Crop liquid, at least 1.5 L/min of it, must leave this spinning piece as even droplets of 100 to 300 µm, with the speed setting the size up to 16,000 rpm. It hangs on a motor shaft of 4 mm diameter with a flat 1.6 mm from the axis and an M2 thread in its end; measured up from that end, the flat is 7 mm long, a fixed skirt of 17.5 mm radius ends at 6 mm, and the liquid leaves a level 3.5 mm bore at 13 mm, which ends 10 mm off the axis and points at the shaft. Chemicals and grit pass over it all day, a farmer should be able to change it with one screw, and 16,000 are wanted a year.

Droplet size falls with speed and with diameter, so I choose a diameter that reaches the fine end at full speed. At 58 mm and 16,000 rpm, water should break up near 80 µm, and about 4,200 rpm should give 300 µm; both are to be tested at full flow.

It is a shallow dish. The liquid should land on a smooth floor inside 13 mm radius and spread before it meets 45 ribs. They stand 0.6 to 1.5 mm above the dish and part the film into equal grooves that lead to the rim.

From a level bore the liquid misses that floor. At 1.5 L/min it leaves the 3.5 mm bore at 2.6 m/s and strikes the shaft, 8 mm away, before it has fallen 0.1 mm; the shaft throws part of it on the skirt, which drips it among the ribs. I therefore ask the feed's designer for an end whose 3.5 mm bore turns straight down 8 mm off the axis and stops 7 mm above the shaft's end. At 5.5 mm outside diameter it stays 3 mm clear of the shaft; it has to go on after the feed's nut, which reaches in to 11 mm off the axis. The feed doesn't have this end yet, and must get it before the disc is made. The disc is drawn for this end and depends on it: the jet lands 6.25 to 9.75 mm off the axis, between the hub's foot at 4.4 mm and the ribs.

Injection-moulded acetal resists many crop chemicals and makes the fine ribs without machining. The rim runs at 49 m/s, which loads the plastic by only 3 to 4 MPa. A D-shaped bore in a 5 mm high hub takes the drive from the shaft's flat, and one M2 screw through the 2 mm floor holds the disc.

The part in FreeCAD (millimetres):

```python
"""Spray disc. A shallow dish; the grooves between its ribs lead the liquid to the rim.

z = 0 is its underside; the shaft's end rests on the floor at z = 2.
The feed must get an end that points straight down at the smooth floor, 8 off the axis.
"""

import FreeCAD as App
import Part
from FreeCAD import Vector

DISC_D = 58
DISC_RIBS = 45
Z = Vector(0, 0, 1)


def polygon(points):
    return Part.makePolygon(points + points[:1])


def oblong(w, h, z, at=(0, 0)):
    return polygon([Vector(at[0] + i * w / 2, at[1] + j * h / 2, z) for i, j in ((-1, -1), (1, -1), (1, 1), (-1, 1))])


def section(profile, y=0):
    """A face from points (x, z), upright at y."""
    return Part.Face(polygon([Vector(x, y, z) for x, z in profile]))


def turned(profile):
    """Revolves a half section (radius, z) about the z axis."""
    return section(profile).revolve(Vector(0, 0, 0), Z, 360)


r = DISC_D / 2
rib = Part.makeLoft([oblong(15, 1.1, 1, (r - 8.1, 0)), oblong(14.6, 0.8, 3.6, (r - 8.1, 0))], True, True)
below = section([(12, 0), (r, 0), (r, 2.4), (12, 1)], -1).extrude(Vector(0, 2, 0))
rib = rib.cut(below)

dish = turned([(0, 0), (12, 0), (r, 1.4), (r - 0.1, 3), (12, 2), (4.4, 2), (4, 7), (0, 7)])
ribs = [rib.rotated(Vector(0, 0, 0), Z, i * 360 / DISC_RIBS) for i in range(DISC_RIBS)]
dish = dish.multiFuse(ribs).removeSplitter()

socket = Part.makeCylinder(2.03, 5, Vector(0, 0, 2))
socket = socket.cut(Part.makeBox(2, 5, 5, Vector(1.63, -2.5, 2)))
dish = dish.cut(socket)
dish = dish.cut(Part.makeCylinder(2.2 / 2, 2))

result = dish.removeSplitter()
Part.show(result)
```
